Two nylon half-shells clamp a drone's motor to a carbon tube. Four M5 screws pull them together, each tightened to about 4 kN, with a washer under the lower shell and the motor's foot, of die-cast aluminium A380, on the upper one. Nylon creeps under such a load, so this part, one round each screw, has to carry it instead. Before tightening, washer seat and motor foot are 41.0 mm apart and the shells stand 0.4 mm open. They must still close by 0.2 mm to grip the tube. The nylon bosses round the screws are about 13 mm across. Volume is 320,000 a year.

The length does the work. At 40.8 mm the sleeve is 0.2 mm shorter than the open stack, so the screw first draws the shells onto the tube and then seats metal on metal. The remaining 0.2 mm gap between the shells keeps them from meeting first.

The bore is 5.6 mm, to pass the M5 screw freely. The outside is 8 mm, which leaves over 2 mm of nylon in the boss. On the chamfered end that gives 23 mm², so 4 kN makes about 170 MPa, within what 6061-T6 bears. The motor foot is softer: A380 yields at about 160 MPa in tension. Pressed on a small face with solid metal behind it, it bears over 200 MPa before the sleeve sinks in, so it holds too, with less to spare.

Drawn tube already has both diameters. The lathe only parts it off and faces it to length in a second chucking, with a 0.1 mm chamfer outside so that it enters the nylon without shaving it. Anodising protects it in the wet.

The part in CadQuery (millimetres):

```python
"""Mount sleeve. It carries the screw's preload from the washer to the motor base, so that the nylon bears only the nip of its saddles on the tube."""

import cadquery as cq

DECK_Z = 34
MOUNT_SEAT = -7
MOUNT_SLEEVE = (8, 5.6)
SLEEVE_EDGE = 0.1
MOUNT_DRAW = 0.2  # the screws draw the two shells so much further onto the tube before they seat on the sleeves
MOUNT_SLEEVE_L = DECK_Z - MOUNT_SEAT - MOUNT_DRAW


def sleeve(outside, inside, z0, z1, edge=0):
    tube = cq.Workplane("XY", origin=(0, 0, z0)).circle(outside / 2).extrude(z1 - z0)
    if edge:
        tube = tube.edges("%CIRCLE").chamfer(edge)
    if inside:
        tube = tube.cut(cq.Workplane("XY", origin=(0, 0, z0)).circle(inside / 2).extrude(z1 - z0))
    return tube


result = sleeve(*MOUNT_SLEEVE, 0, MOUNT_SLEEVE_L, SLEEVE_EDGE)
```
